On a drone's landing gear a sloping strut meets a level skid. This piece connects them at the heel.

- Strut and skid are both 20 x 1.4 mm tube. Their axes meet at the heel point, at 72.6 degrees.
- The strut ends 56 mm from that point, the skid 100 mm.
- An M3 bolt crosses each tube 16 mm inside its end, square to the plane of the two axes.
- A rubber foot will be cured round the open length between them.
- A hard landing pushes up at the heel with 213 N; the strut leans 25 degrees from vertical.
- Quantity: 2,000 a year.

One bent tube that slips into both neighbours needs no weld and no separate joint. Their bore is 17.2 mm, so I take 17 x 1.5 mm tube and let it run 32 mm into each. The bolt holes, 3.4 mm, then sit in the middle of the overlap.

The bend radius is 34 mm, twice the diameter, which this tube takes without a wrinkle if it is soft. So 6063 is bent soft and then aged to T6. The bend ends about 10 mm before the strut's mouth, so only straight tube enters it.

Across the strut the landing force is 213 x sin 25° = 90 N. At the mouth, 56 mm from the heel, that makes 5 N m; on 260 mm³ it is 19 MPa. The holes are drilled in a jig after bending, so both stand square to the bend.

The part in FreeCAD (millimetres):

```python
"""Foot elbow."""

import math
import FreeCAD as App
import Part
from FreeCAD import Vector


def sin(degrees):
    return math.sin(math.radians(degrees))


def cos(degrees):
    return math.cos(math.radians(degrees))


def tan(degrees):
    return math.tan(math.radians(degrees))


def polar(r, angle):
    return r * cos(angle), r * sin(angle)


CLEAR = {3: 3.4, 4: 4.5, 5: 5.5, 6: 6.4, 8: 8.4}  # ISO 273 clearance holes
SPLAY = 25
ELBOW_D, ELBOW_WALL, ELBOW_R, ELBOW_SPIGOT = 17, 1.5, 34, 32
FOOT_UP = 56
FOOT_ALONG = 100
FOOT_BOLT = 16
STRUT_WAY = Vector(sin(SPLAY) * cos(45), -sin(SPLAY) * sin(45), -cos(SPLAY))
ELBOW_ANGLE = math.degrees(math.acos(-STRUT_WAY.y))
ELBOW_TANGENT = ELBOW_R / tan(ELBOW_ANGLE / 2)


def rod(start, way, d, length):
    return Part.makeCylinder(d / 2, length, start, way)


def round_the_heel(d, extra):
    """A solid bar from the skid (along x) round the heel and up the strut."""
    along = Vector(1, 0, 0)
    up = Vector(cos(ELBOW_ANGLE), sin(ELBOW_ANGLE), 0)
    skid = rod(along * ELBOW_TANGENT, along, d, FOOT_ALONG + extra - ELBOW_TANGENT)
    strut = rod(up * ELBOW_TANGENT, up, d, FOOT_UP + extra - ELBOW_TANGENT)
    circle = Part.Circle(along * ELBOW_TANGENT, Vector(-1, 0, 0), d / 2)
    section = Part.Face(Part.Wire(circle.toShape()))
    bend = section.revolve(Vector(ELBOW_TANGENT, ELBOW_R, 0), Vector(0, 0, -1), 180 - ELBOW_ANGLE)
    return skid.fuse(bend).fuse(strut).removeSplitter()


elbow = round_the_heel(ELBOW_D, ELBOW_SPIGOT).cut(
    round_the_heel(ELBOW_D - 2 * ELBOW_WALL, ELBOW_SPIGOT)
)
for x, y in ((FOOT_ALONG + FOOT_BOLT, 0), polar(FOOT_UP + FOOT_BOLT, ELBOW_ANGLE)):
    elbow = elbow.cut(rod(Vector(x, y, -10), Vector(0, 0, 1), CLEAR[3], 20))

result = elbow
Part.show(result)
```
